- The still ring of a self-aligning ball bearing. Datums: its axis and the ball plane.
- Inside: eight 15.081 mm balls on a 64.5 mm circle, 0.03 mm total radial play. Their cage is 72 mm across.
- Outside: a spherical seat of 89.99 mm, ending 13.25 mm each side of the ball plane. The ring must swivel in it, yet keep its tilt by friction; ring and seat are paired by their swivel torque. It must pass edge first through loading slots 34 mm high, cut into both sides of the seat from the front to the ball plane.
- Grease arrives in a seat groove 3 to 7 mm behind the ball plane and must come out beside the balls, at up to 5 degrees of tilt.
- Each side takes a sheet steel seal whose inner face lies 9.7 mm from the ball plane. It goes in at 76.3 mm across and is then flared to 78.
- Outside each seal a 75.8 mm disc turns, its outer face 13.5 mm from the ball plane. The tool that presses it on needs a stop there.
- A 3 × 5 spring pin must stand 1.8 mm out, 8.5 in front of the ball plane.
- Load 4 kN radial, 1.5 kN axial. Yearly need: 50,000.

Rolling contact asks for hardened 100Cr6, turned from annealed tube and then ground. The sphere is 90 mm, nominally 0.01 more than its seat, so each ring needs the pairing by torque to swivel and still keep its tilt. The ring is 27 wide, so its faces are level with the turning discs and stop the press tool.

The track's radius is 0.52 of the ball's diameter. It leaves 5.2 mm of steel under the sphere, and its 73 mm shoulders clear the cage by 0.5.

Grease collects in a groove 2 mm wide, 6.5 behind the ball plane. From there two 1.5 mm holes lean 12 degrees. Drilled straight, they would break into the track; leaning, they open 0.9 mm beside it and 0.85 short of the seal.

Each recess is 76.5 mm, with a groove of 78 × 2 behind it that catches the seal's flared rim. The pin's hole is blind and stays 3.6 mm from the track. All holes are drilled before hardening.

The model, in CadQuery:

```python
"""Outer ring."""

import math

import cadquery as cq

SPHERE_D = 90
OUTER_WIDTH, OUTER_EDGE_R = 27, 1
RECESS_D, RECESS_CHAMFER = 76.5, 0.2
SHOULDER_D = 73
SEAL_GROOVE_D, SEAL_Z, SEAL_GROOVE_WIDTH = 78, 9.7, 2
FEED_GROOVE_D, FEED_GROOVE_Z, FEED_GROOVE_WIDTH = 87, -6.5, 2  # midway between loading slots and rear mouth; meets the seat's groove at any tilt
FEED_HOLE_D, FEED_HOLE_Z, FEED_HOLE_ANGLES, FEED_HOLE_LEAN = 1.5, -6.6, (60, 120), 12  # they lean, to open beside the ball track
PIN_D = 3
PIN_LENGTH = 5
PIN_ROOT_R, PIN_Z, PIN_ANGLE = 41, 8.5, 165  # stands into a loading slot and stops the ring creeping round
BALL_D = 15.081
PITCH_D = 64.5
RACE_R, RADIAL_PLAY = 0.52 * BALL_D, 0.03
OUTER_RACE_CENTRE = (PITCH_D + BALL_D) / 2 + RADIAL_PLAY / 4 - RACE_R


def radial(angle, r, z, lean=0):
    """A place on a ring, with its z axis pointing outward."""
    a, tilt = math.radians(angle), math.radians(lean)
    return cq.Plane(
        origin=(r * math.cos(a), r * math.sin(a), z),
        xDir=(-math.sin(a), math.cos(a), 0),
        normal=(math.cos(tilt) * math.cos(a), math.cos(tilt) * math.sin(a), math.sin(tilt)),
    )


face_z = OUTER_WIDTH / 2
face_r = math.sqrt((SPHERE_D / 2) ** 2 - face_z**2)
groove_z = SEAL_Z + SEAL_GROOVE_WIDTH
race_z = math.sqrt(RACE_R**2 - (SHOULDER_D / 2 - OUTER_RACE_CENTRE) ** 2)

ring = (
    cq.Workplane("XZ")
    .moveTo(RECESS_D / 2, -face_z)
    .lineTo(face_r, -face_z)
    .threePointArc((SPHERE_D / 2, 0), (face_r, face_z))
    .lineTo(RECESS_D / 2, face_z)
    .lineTo(RECESS_D / 2, groove_z)
    .lineTo(SEAL_GROOVE_D / 2, groove_z)
    .lineTo(SEAL_GROOVE_D / 2, SEAL_Z)
    .lineTo(SHOULDER_D / 2, SEAL_Z)
    .lineTo(SHOULDER_D / 2, race_z)
    .threePointArc((OUTER_RACE_CENTRE + RACE_R, 0), (SHOULDER_D / 2, -race_z))
    .lineTo(SHOULDER_D / 2, -SEAL_Z)
    .lineTo(SEAL_GROOVE_D / 2, -SEAL_Z)
    .lineTo(SEAL_GROOVE_D / 2, -groove_z)
    .lineTo(RECESS_D / 2, -groove_z)
    .close()
    .revolve(360, (0, 0, 0), (0, 1, 0))
)
ring = ring.faces("<Z or >Z").edges(cq.selectors.RadiusNthSelector(1)).fillet(OUTER_EDGE_R)
ring = ring.faces("<Z or >Z").edges(cq.selectors.RadiusNthSelector(0)).chamfer(RECESS_CHAMFER)

feed_groove = (
    cq.Workplane("XY", origin=(0, 0, FEED_GROOVE_Z - FEED_GROOVE_WIDTH / 2))
    .circle(SPHERE_D)
    .circle(FEED_GROOVE_D / 2)
    .extrude(FEED_GROOVE_WIDTH)
)
ring = ring.cut(feed_groove)

for angle in FEED_HOLE_ANGLES:
    feed_hole = (
        cq.Workplane(radial(angle, FEED_GROOVE_D / 2, FEED_HOLE_Z, FEED_HOLE_LEAN))
        .circle(FEED_HOLE_D / 2)
        .extrude(OUTER_WIDTH / 2, both=True)
    )
    ring = ring.cut(feed_hole)

pin_hole = cq.Workplane(radial(PIN_ANGLE, PIN_ROOT_R, PIN_Z)).circle(PIN_D / 2).extrude(PIN_LENGTH)
result = ring.cut(pin_hole)
```
